Steel ring frames for wafers are stacked by hand on a drawer, 100 at a time. Three equal uprights keep the stack in place and make sure that every frame lies the same way round. Datum: the stack's middle, on the drawer's top face; y points outward.

- Frames: 1.5 mm thick, with a straight edge at y 190. A V-notch of 120° has its root at x 86, y 170.4.
- Drawer plate: 10 mm thick, with 6.6 mm holes at x ±16, y 196.5 for the straight edge, and at x 86, y 180 for the notch. M6 x 25 screws come through them from below.
- Play between upright and frame: 0.3 to 1.5 mm.
- The uprights should also guide the last frames as they are lowered.
- Load: when the drawer stops hard, the stack pushes with its own weight, 294 N, on the two uprights at the straight edge.
- Clean room; frames rub on the uprights.
- 60 a year.

A square bar can do both jobs. With a face toward the straight edge it is a fence; turned by 45°, its corner enters the notch. So all three uprights are one piece: 12 mm square bright bar, sawn, then faced square to 232 mm at the foot and tapped M6 there. A single central screw lets the bar be set at either angle.

The play follows from the 12 mm. At the straight edge it is 196.5 − 6 − 190 = 0.5 mm. At the notch's root it is 180 − 8.5 − 170.4 = 1.1 mm. A frame laid the wrong way round has no notch there and can't lie in line with the stack.

The 6.6 mm holes let a bar shift by 0.3 mm, which could leave only 0.2 mm at the straight edge. So the two bars there are pushed outward, with their faces in line along a ruler, while their screws are tightened. The play at the foot is then 0.5 to 0.8 mm.

At the top it depends on how square the foot is. A saw cut that is out by 0.05 mm across the 12 mm leans the bar by 0.05 x 232 / 12 = 1.0 mm, more than the whole play. So the foot is faced in the lathe, square within 0.01 mm. That is 0.2 mm at the top, and leaves 0.3 to 1.0 mm there. The bar in the notch stands 1.1 x sin 60° = 1.0 mm from the notch's sides; with shift and lean it keeps 0.5 to 1.5 mm.

A full stack is 150 mm high, which leaves 82 mm of bar to guide the last frames.

Each loaded bar takes 147 N at half the stack's height. That gives 147 x 75 / 277 = 40 MPa at the tapped foot and pulls the screw with 147 x 75 / 6 = 1.8 kN; both are low. Stainless steel 304 needs no coating that the frames could rub off.

CAD program (FreeCAD, mm):

```python
"""Drawer bar. The origin is the middle of its foot, which stands on the drawer's top face; z points up."""

import FreeCAD as App
import Part
from FreeCAD import Vector

THREAD_PITCH = 1
d = 6
length = 25
grip = 10
tap_depth = length - grip + 6 * THREAD_PITCH / 2

bar = Part.makeBox(12, 12, 232, Vector(-6, -6, 0))
hole = Part.makeCylinder(d / 2, tap_depth)

result = bar.cut(hole)
Part.show(result)
```
